Here is the task for the tube of a grapple's cylinder: 75 mm bore, 132 mm stroke, up to 300 bar, 300 a year.

At the mouth, a gland screws in by M80 x 1.5. It needs 14 mm of thread and reaches 38 mm inside; its seal sits on the 75 mm bore, from 25 mm on. From 33 mm on the gland is only a nose, 66 mm across. The piston is 30 mm long, with a 13 mm nut and tail behind it. Its seal measures 76.4 mm when free, and has to get past the thread unhurt. At the far end a welded base enters by 3 mm. Keep 3 mm of stroke in hand at the gland.

A valve and its pipe sit on one side, over oil ports 37 and 204 mm from the mouth. Other parts of the tool come within 47 mm of the cylinder's axis.

The length adds up from the parts inside: 38 for the gland, 3 in hand, 132 of stroke, 30 for the piston, 13 for its tail and 3 for the base, 219 mm in all.

The outside is 90 mm, 2 mm inside the room. At 300 bar the 7.5 mm wall sees 166 MPa at its inner face, so S355 does, and the base and the port bosses can be welded to it. It is turned, and the bore is honed after the bosses are on, because their heat would distort a finished bore.

The thread thins the wall at the mouth, but the gland's seal lies deeper, so there is no pressure there. What is left must still hold the gland in: 300 bar on the whole bore would push with 133 kN, and the 1260 mm² of wall at the relief takes that at 105 MPa, which S355 bears too. Behind the thread comes a 3 mm relief, then a 15 degree cone from 78.4 mm down to the bore. It takes in the free piston seal with 1 mm to spare all round and squeezes it gently.

The ports are 6 mm holes. The one at 37 mm opens onto the gland's nose, where a gap of 4.5 mm all round lets the oil by. At both ends of the stroke the piston's seal stays between them. On its way in, though, it crosses the port at 37 mm, where a sharp inner edge could cut it. So that edge is rounded to 0.5 mm, and it must be free of burrs before the piston goes in.

CAD program (CadQuery, mm):

```python
"""Barrel. Its port bosses are welded on the full wall; then it is drilled, threaded and honed, and the base is welded on last."""

import cadquery as cq

BORE = 75
BARREL_D = 90
BARREL_L = 219
GLAND_THREAD = 80
MOUTH_THREAD_L = 14
THREAD_RELIEF = 3
LEAD_IN_D = 78.4
LEAD_IN_L = 6.5
PORTS, PORT_HOLE = (37, 204), 6  # from the barrel's mouth
PORT_EDGE_R = 0.5  # inner edge of the first port, which the piston's seal crosses on its way in


def section(points):
    """The half section (radius, height) of a round piece."""
    return cq.Workplane("XZ").polyline(points).close()


def barrel_section():
    r, thread, relief = BORE / 2, GLAND_THREAD / 2, MOUTH_THREAD_L + THREAD_RELIEF
    return [(thread + 0.5, 0), (BARREL_D / 2 - 0.5, 0), (BARREL_D / 2, 0.5), (BARREL_D / 2, BARREL_L), (r, BARREL_L), (r, relief + LEAD_IN_L), (LEAD_IN_D / 2, relief),
            (thread + 0.3, relief), (thread + 0.3, MOUTH_THREAD_L), (thread, MOUTH_THREAD_L), (thread, 0.5)]


ports = (
    cq.Workplane("XZ", origin=(0, BARREL_D / 2, 0))
    .pushPoints([(0, z) for z in PORTS])
    .circle(PORT_HOLE / 2)
    .extrude(BARREL_D / 4)
)

result = (
    section(barrel_section())
    .revolve(360, (0, 0, 0), (0, 1, 0))
    .cut(ports)
    .edges(cq.selectors.NearestToPointSelector((0, BORE / 2, PORTS[0])))
    .fillet(PORT_EDGE_R)
)
```
